A profile on a shower curb must hold the lower edge of a fixed glass panel and run on across the doorway as the base of a low dam. Measured from the left wall, another profile fills the first 16 mm, the 8 mm thick panel ends at 551 mm, and the right wall is at 1,200 mm. The panel's edge stands 2 mm above the curb on plastic blocks 60 mm long, centred at 120 and 505 mm; the second may press down with 1,200 N. Silicone seals both glass faces. A cover will close the top beyond the panel, and hinge metal passes 11.8 mm above the curb. Fixings may enter the curb by 25 mm at most. It lives in soapy water, and 20,000 are needed a year.

The section is constant and always wet, so I extrude it in aluminium 6063-T6, saw it to 1,184 mm, drill it and anodise it. The blocks press straight through the web onto the curb, so 1 mm walls are enough. The profile is 17 mm wide and only 7 mm high, which leaves room for a cover under the hinge.

The slot is 11 mm wide: 1.5 mm on each side of the glass for silicone. Its lips turn in and back by 4 mm, which gives the silicone a face to bond to and guides the blocks.

Two 4.5 mm holes sit 650 and 1,100 mm from the left wall. Both lie beyond the panel, so a driver reaches them through the slot and the cover hides them afterwards. A 20 mm screw then enters the curb by 19 mm.

The part in CadQuery (millimetres):

```python
"""Bottom channel: z runs from the right wall to the left, and x is the height above the curb."""

import cadquery as cq

WIDTH = 1200
WALL, CORNER = 1, 0.4
CHANNEL_W, WALL_CHANNEL_D, BOTTOM_CHANNEL_D = 17, 16, 7
CHANNEL_SLOT, LIP = 11, 4  # lips turn in and back
CURB_SCREW_XS = (650, 1100)
FIXING_HOLE = 4.5
BOTTOM_L = WIDTH - WALL_CHANNEL_D
FROM_LEFT = (False, True, False)


def channel(depth, length):
    inside = cq.Workplane("XY", origin=(WALL, 0, 0)).box(
        depth - 2 * WALL, CHANNEL_W - 2 * WALL, length, centered=FROM_LEFT
    )
    lips = cq.Workplane("XY", origin=(depth - LIP, 0, 0)).box(
        LIP, CHANNEL_SLOT + 2 * WALL, length, centered=FROM_LEFT
    )
    slot = cq.Workplane("XY", origin=(depth - LIP, 0, 0)).box(
        LIP, CHANNEL_SLOT, length, centered=FROM_LEFT
    )
    return (
        cq.Workplane("XY")
        .box(depth, CHANNEL_W, length, centered=FROM_LEFT)
        .edges("|Z")
        .fillet(CORNER)
        .cut(inside)
        .union(lips)
        .cut(slot)
    )


holes = [WIDTH - x for x in CURB_SCREW_XS]

fixings = (
    cq.Workplane("YZ")
    .pushPoints([(0, z) for z in holes])
    .circle(FIXING_HOLE / 2)
    .extrude(WALL)
)

result = channel(BOTTOM_CHANNEL_D, BOTTOM_L).cut(fixings)
```
